- Cross member between two stiles, 705 apart, in the welded frame behind a cabinet door's skin. A door has three: top, middle and foot.
- Datum: the rail's middle; x points to the hinges.
- Top and foot: M5 weld studs on the skin at x 0 and ±295, flanges 6.5 across, nuts 11.8 across. They hold the skin against a gasket that pushes with about 62 N along each edge.
- Foot: the door stay's track is fixed to the cabinet side by 5.5 tapping screws at x −175, 75 and 325. With 100 N on the open door's edge, the stay pulls at x 256 with 914 N toward the hinges and 310 N away from the skin.
- Middle: a terminal rail, with the same screws at x 175 and 325.
- The frame must also resist twisting.
- 900 a year.

Three places with different duties could mean three parts. One rail with all the holes serves them all, which leaves one drilling jig and nothing to mix up.

It is sawn from steel tube 35 × 20 × 2, drilled, welded between the stiles and powder coated with them. A closed tube resists twist far better than a folded channel of the same sheet.

- **Screw pilots:** six holes of 4.4 at x ±75, ±175 and ±325, in the cabinet-side wall. The pattern is mirrored about the middle, so the rail fits either way round.
- **Stay's pull:** three screws share 914 N, 305 N each. Against the 2 wall that is 305 / (5.5 × 2) = 28 MPa. The 310 N away from the skin pulls at their threads as well, which is to be tested.
- **Studs:** holes of 9 in the wall on the skin clear their flanges by (9 − 6.5) / 2 = 1.25 all round, and holes of 16 opposite admit nut, washer and socket. In the middle rail these stay empty. Holes of 7 would leave only 0.25, and a welded frame whose top and foot rails stand 1706 apart won't keep to that: it would catch on the flanges and not lie on the skin. With the frame shifted by the full 1.25, a nut alone would lap the hole's edge by only 11.8 / 2 − 1.25 − 9 / 2 = 0.15, so each needs a large washer, 5.3 × 15, under it. That goes in through the hole of 16 and laps the edge by over 1.5. The door's fixings so far are studs and nuts only, so six of these washers must be added for its top and foot rails. The stiles go onto studs of their own, and with holes of 7 the frame would still catch there, so their designer is asked for holes of 9 and the same washers.

The part in CadQuery (millimetres):

```python
"""Door rail."""

import cadquery as cq

SIDES = (-1, 1)
TAPPING_PILOT = 4.4
STUD_CLEAR = 9  # passes the 6.5 flange of an M5 weld stud, and allows the welded frame 1.25 each way; the nut needs a washer of 15


def row(count, pitch, middle=0):
    return [middle + (k - (count - 1) / 2) * pitch for k in range(count)]


def along_x(places):
    return [(x, 0) for x in places]


STILE_X, STIFFENER_W, STIFFENER_H, DOOR_RAIL_Z = 370, 35, 20, (294, 1240, 2000)
STIFFENER_T, STIFFENER_R, NUT_ACCESS = 2, 3, 16  # tube 35 x 20 x 2, EN 10305-5; the hole that passes a stud's nut, its washer and the socket
DOOR_RAIL_L, DOOR_RAIL_STUDS = 2 * STILE_X - STIFFENER_W, row(3, 295)
DOOR_MODULE_AT = (250, DOOR_RAIL_Z[1])
MODULE_DIN_SCREWS = row(2, 150)
TRACK_X = 75
TRACK_SCREWS = row(3, 250)
DOOR_RAIL_HOLES = sorted({i * (middle + x) for i in SIDES for middle, screws in ((TRACK_X, TRACK_SCREWS), (DOOR_MODULE_AT[0], MODULE_DIN_SCREWS)) for x in screws})  # all rails are alike, either way round


def holes(d, start, end, at):
    return cq.Workplane("XY").workplane(offset=start).pushPoints(at).circle(d / 2).extrude(end - start)


def stiffener(length):
    """A closed tube along x, from z = 0 down, which keeps the door from twisting."""
    middle = (0, 0, -STIFFENER_H / 2)
    bore = (
        cq.Workplane("XY", origin=middle)
        .box(length, STIFFENER_W - 2 * STIFFENER_T, STIFFENER_H - 2 * STIFFENER_T)
        .edges("|X")
        .fillet(STIFFENER_R - STIFFENER_T)
    )
    return (
        cq.Workplane("XY", origin=middle)
        .box(length, STIFFENER_W, STIFFENER_H)
        .edges("|X")
        .fillet(STIFFENER_R)
        .cut(bore)
    )


def make_door_rail():  # at top and foot, studs hold the skin to it against the gasket; its inner wall takes the stay's track or the DIN rail
    return (
        stiffener(DOOR_RAIL_L)
        .cut(holes(STUD_CLEAR, -STIFFENER_H, STIFFENER_T - STIFFENER_H, along_x(DOOR_RAIL_STUDS)))
        .cut(holes(NUT_ACCESS, -STIFFENER_T, 0, along_x(DOOR_RAIL_STUDS)))
        .cut(holes(TAPPING_PILOT, -STIFFENER_T, 0, along_x(DOOR_RAIL_HOLES)))
    )


result = make_door_rail()
```
